A clear-sided case holds a controller board, and a lead from the figure on top enters through its right end wall. Design that wall. Heights are from the underside of the case floor, lengths from the wall's middle, rear positive, in mm.

- The lead has four wires of 1.2, bundled to 3, and enters at 18, height 11. It arrives with a connector 20 wide already fitted and tested.
- The case is pushed up from below, after the lead has been plugged in.
- The floor's top is at 2. Its edge has a centred slot 16.2 long and 2 deep.
- The front and rear walls stand 55 apart inside and 59 outside, with notches 2 wide and 2.5 high in their upper corners, under height 19.3.
- The lid's underside is at 19.6. Posts carry it, and the wall must stay clear.
- The board inside must remain visible.
- Quantity: 20 a year.

A connector 20 mm wide can't be threaded through a neat hole, so the hole has to be open. I put a round port of 6 mm where the lead enters, and a slot 3 mm wide from it up to the rim. The 1.2 mm wires drop in from above as the case comes up, and the lead rests in the port. Behind the port 6.5 mm of sheet remains to the wall's end, so the slot doesn't leave a weak finger.

The wall is 2 mm clear cast acrylic, cut by laser and annealed before cementing. A tab of 16 mm enters the floor, and the top 2.5 mm runs out to the full 59 mm and lies in the notches of the long walls. These set the wall's place without a jig. The rim is at 19.3 mm, 0.3 under the lid. A second 6 mm port lies 21 mm forward of the middle, at the same height.

The part in CadQuery (millimetres):

```python
"""Right wall."""

import cadquery as cq

PCB_T = 1.6
CASE_D = 59
CASE_WALL = 2
POST_L = 11
POST_NUT_H = 2
PLATE_T = 3
UNO_Z = CASE_WALL + POST_NUT_H
PLATE_Z = UNO_Z + PCB_T + POST_L
LID_Z = PLATE_Z + PLATE_T
RIM_GAP = 0.3  # over the walls, so that the posts alone set the lid's height
WALL_H = LID_Z - RIM_GAP - CASE_WALL
FINGER_H = 2.5
TAB_L = 16
PORT_D, PORT_Z, FRONT_PORT_Y, WIRE_PORT_Y = 6, 11, -21, 18  # round ports in the right wall
WIRE_SLOT_W = 3  # from the rim down to the rear port: the finished lead is laid in
INSIDE_Y = CASE_D / 2 - CASE_WALL


def end_wall_outline():
    """Drawn flat: x is the length from the wall's middle, rear positive, and y the height from the underside of the case floor."""
    top = CASE_WALL + WALL_H
    rear = [
        (TAB_L / 2, 0),
        (TAB_L / 2, CASE_WALL),
        (INSIDE_Y, CASE_WALL),
        (INSIDE_Y, top - FINGER_H),
        (CASE_D / 2, top - FINGER_H),
        (CASE_D / 2, top),
    ]
    front = [(-x, y) for x, y in reversed(rear)]
    return cq.Workplane("XY").polyline(rear + front).close()


wall = (
    end_wall_outline()
    .extrude(CASE_WALL)
    .pushPoints([(FRONT_PORT_Y, PORT_Z), (WIRE_PORT_Y, PORT_Z)])
    .circle(PORT_D / 2)
    .cutThruAll()
    .pushPoints([(WIRE_PORT_Y, PORT_Z + WALL_H / 2)])
    .rect(WIRE_SLOT_W, WALL_H)
    .cutThruAll()
)

result = wall
```
